- Drives the innermost of three concentric shafts in a robot's forearm, and carries that shaft's rear bearing.
- Datum: rear end of the shaft; forward is positive.
- Shaft: 20.015 mm, with a 6 mm key from 8 to 28 mm.
- Pinion: module 2, 33 teeth, 90 mm away, its teeth from 6 to 20 mm.
- Rear bearing: 30 × 42 × 7 mm, from −4 to 3 mm, slid on from behind with 0.02 mm of play and set with retaining compound.
- Next gear ahead: rear face at 22 mm, with a recess 40 wide and 10 deep round the shaft.
- A neighbouring pinion, 60 mm over its tips and 90 mm off the axis, is withdrawn past this gear.
- Peak 35 N m, reversing, 1,740 rpm, greased.
- The shaft's bearings must take no blow or press force in assembly.
- We can't grind teeth. 300 a year.

Two limits fix the teeth. A centre distance of 90 mm at module 2 makes 90 teeth in all, so 57 here. The tips then reach 59 mm, and the neighbouring pinion passes at 60.

There are only a few millimetres between this gear and the next, yet the hub needs length on the shaft. So it runs forward as a 34 mm collar, 12 long, into the recess of the gear ahead, 3 mm clear round it and 1 mm short of its floor. Behind the teeth a 33 mm shoulder and a ground 30 mm journal take the bearing. A 17 mm lip inside the rear end stops the gear on the shaft's end, so its place needs no measuring.

The gear is shrunk on. Warmed by 100 K its bore grows 0.023 mm, more than the 0.015 of interference, so it slides over the key without force. It is turned from 16MnCr5, broached, hobbed with 0.12 mm of extra gap and case-hardened; bore and journal are ground in one holding.

The part in build123d (millimetres):

```python
"""Twist gear. z points forward from the rear face of the teeth, 7 mm ahead of the shaft's rear end."""

import math
from typing import NamedTuple
from build123d import *

PITCH = {3: 0.5, 4: 0.7, 5: 0.8, 6: 1, 8: 1.25, 10: 1.5, 12: 1.75, 16: 2, 20: 2.5, 24: 3}  # ISO 261


def rear(x=0, y=0, z=0):
    return Plane((x, y, z), (0, 1, 0), (1, 0, 0))


def polar(radius, angle):
    return radius * math.cos(math.radians(angle)), radius * math.sin(math.radians(angle))


class Holes(NamedTuple):
    """Drilled holes in a face. Tapped ones are drilled two pitches deeper; sunk is a counterbore's diameter and depth, fine a fine pitch;
    rim and lead are chamfers at the counterbore's edge and at the hole's own; shielded are the spots whose rim stays square, since a wall keeps hands off it."""
    on: Plane
    spots: list
    d: float
    depth: float
    tapped: bool = False
    sunk: tuple = (0, 0)
    fine: float = 0
    rim: float = 0
    lead: float = 0
    shielded: list = ()

    @property
    def pitch(self):
        return self.fine or PITCH[self.d]

    def places(self, grip=0):
        """Where the screws' heads bear, over a clamped thickness."""
        return [self.on.location * Pos(x, y, grip - self.sunk[1]) for x, y in self.spots]

    def threads(self):
        return [{"male": False, "d": self.d, "pitch": self.pitch, "from": list(p.position), "to": list((p * Pos(0, 0, -self.depth)).position)} for p in self.places()]


def tapped(on, spots, d, depth, fine=0, **more):
    return Holes(on, spots, d, depth, True, fine=fine, **more)


class Turned(NamedTuple):
    """Steps (diameter, length) along z from start, outside and inside."""
    outside: list
    inside: list = []
    start: float = 0
    edge: float = 0.6


class Spur(NamedTuple):
    module: float
    teeth: int
    start: float
    width: float

    @property
    def tip(self):
        return self.module * (self.teeth + 2)


RING_FIT = 0.012
RING_PLAY = 0.02
BACKLASH = 0.12  # the spur gears' flanks stay as hobbed and hardened, for want of a tooth grinder
CENTRE = [(0, 0)]
KEY = 6
KEYWAY = 2.8
SHAFT_TEETH = {4: 67, 5: 62, 6: 57}
WRIST_MODULE = 2
GEAR_WIDTH = 12
SHAFT_SPURS = {axis: Spur(WRIST_MODULE, teeth, 0, GEAR_WIDTH) for axis, teeth in SHAFT_TEETH.items()}
SHAFT_SEAT = {4: 50, 5: 35, 6: 20}
SHAFT_GEARS = {4: Turned([(SHAFT_SPURS[4].tip, GEAR_WIDTH), (74, 70), (65 + RING_FIT, 18)], [(60, 19), (58 + RING_PLAY, 9), (46, 4), (SHAFT_SEAT[4], 68)]),
               5: Turned([(SHAFT_SPURS[5].tip, GEAR_WIDTH), (56, 22), (49, 1), (45 + RING_FIT, 7)], [(40, 10), (30, 3), (SHAFT_SEAT[5], 29)], edge=0.4),
               6: Turned([(30 - RING_PLAY, 7), (33, 4), (SHAFT_SPURS[6].tip, GEAR_WIDTH), (34, 12)], [(17, 4), (SHAFT_SEAT[6], 31)], -11, 0.4)}
GEAR_SET_TAP = tapped(rear(SHAFT_GEARS[4].outside[1][0] / 2, 0, 52), CENTRE, 6, 13)


def outline(corners):
    """A closed outline through corners (x, y) or (x, y, radius)."""
    area = sum(a[0] * b[1] - a[1] * b[0] for a, b in zip(corners, corners[1:] + corners[:1]))
    with BuildSketch() as sketch:
        with BuildLine():
            Polyline(*[c[:2] for c in corners[::1 if area > 0 else -1]], close=True)
        make_face()
        for x, y, *radius in corners:
            if radius:
                fillet(sketch.vertices().sort_by_distance((x, y, 0))[0], radius[0])
    return sketch.face()


def spun(section, on=Plane.XY):
    """A section (radius, height) revolved about the normal of a plane."""
    with BuildPart() as part:
        revolve(Plane.XZ * outline(section), Axis.Z)
    return on * part.part


def mouth(r, z, edge):
    """The section of a bore's edge, square or chamfered."""
    return [(r + edge, z), (r, z - edge)] if edge else [(r, z)]


def hole_form(holes, rim):
    r, (sunk_d, sunk_depth) = holes.d / 2, holes.sunk
    counterbore = [*mouth(sunk_d / 2, 0, rim), (sunk_d / 2, -sunk_depth)] if sunk_d else []
    section = [(0, 0), *counterbore, *mouth(r, -sunk_depth, holes.lead), (r, -holes.depth)]
    if holes.tapped:
        r = round(holes.d - holes.pitch, 1) / 2
        section += [(r, -holes.depth), (r, -holes.depth - 2 * holes.pitch)]
    return spun(section + [(0, section[-1][1] - r / math.tan(math.radians(59)))])


def cut_holes(*groups):
    for holes in groups:
        forms = {rim: hole_form(holes, rim) for rim in {0, holes.rim}}
        add([place * forms[holes.rim * (spot not in holes.shielded)] for spot, place in zip(holes.spots, holes.places(holes.sunk[1]))], mode=Mode.SUBTRACT)


def contour(steps, start, edge, inward, open_end=True):
    """Points (radius, z) along turned steps, with a chamfer on each outside corner. inward: -1 for the outside, 1 for a bore."""
    points, z = [], start
    for k, (d, length) in enumerate(steps):
        ends = []
        for other in (k - 1, k + 1):
            drop = (steps[other][0] - d) / 2 * inward if 0 <= other < len(steps) else 2 * edge * (open_end or other < 0)
            ends.append(max(min(edge, drop / 2, length / 3), 0))
        points += [(d / 2 + inward * ends[0], z)] * bool(ends[0]) + [(d / 2, z + ends[0]), (d / 2, z + length - ends[1])] + [(d / 2 + inward * ends[1], z + length)] * bool(ends[1])
        z += length
    return points


def turned(shape):
    """The solid of revolution of turned steps."""
    length, bored = (sum(step[1] for step in steps) for steps in (shape.outside, shape.inside))
    inside = contour(shape.inside, shape.start, shape.edge, 1, bored == length)
    axis = [] if bored == length else [(0, shape.start + length), (0, shape.start + bored)]
    return spun(contour(shape.outside, shape.start, shape.edge, -1) + axis + inside[::-1])


def half_gap(module, teeth, radius):
    """Half the angle of the gap between two 20 degree involute teeth, at a radius."""
    involute = lambda a: math.tan(a) - a
    pitch, pressure = module * teeth / 2, math.radians(20)
    at = math.acos(min(pitch * math.cos(pressure) / radius, 1))
    return math.degrees((math.pi * module / 2 + BACKLASH) / (2 * pitch) + involute(at) - involute(pressure))


def cut_teeth(spur):
    """Cuts the gaps of a spur gear, leaving a tooth on the x axis."""
    pitch = spur.module * spur.teeth / 2
    root, past = pitch - 1.25 * spur.module, spur.tip / 2 + 0.2
    foot = max(root, pitch * math.cos(math.radians(20)))
    flanks = [[polar(r, (k + 0.5) * 360 / spur.teeth + side * half_gap(spur.module, spur.teeth, r)) for r in (root, foot, pitch, past)] for k in range(spur.teeth) for side in (-1, 1)]
    edges = [Edge.make_three_point_arc(*flank[1:]) for flank in flanks] + [Edge.make_line(*flank[:2]) for flank in flanks if foot > root]
    edges += [Edge.make_line(a[-(k % 2)], b[-(k % 2)]) for k, (a, b) in enumerate(zip(flanks, flanks[1:] + flanks[:1]))]
    extrude(Pos(0, 0, spur.start) * Face(Wire.make_circle(past + 1), [Wire(edges)]), spur.width, dir=(0, 0, 1), mode=Mode.SUBTRACT)


def cut_keyway(bore, start, end, width=KEY, depth=KEYWAY):
    with Locations((0, 0, start)):
        Box(bore / 2 + depth, width, end - start, align=(Align.MIN, Align.CENTER, Align.MIN), mode=Mode.SUBTRACT)


def gear_keyway(axis):
    blank = SHAFT_GEARS[axis]
    return SHAFT_SEAT[axis], blank.start, blank.start + sum(length for _, length in blank.outside)


axis = 6

with BuildPart() as part:
    add(turned(SHAFT_GEARS[axis]))
    cut_keyway(*gear_keyway(axis))
    if axis == 4:
        cut_holes(GEAR_SET_TAP)
    cut_teeth(SHAFT_SPURS[axis])

result = part.part
```
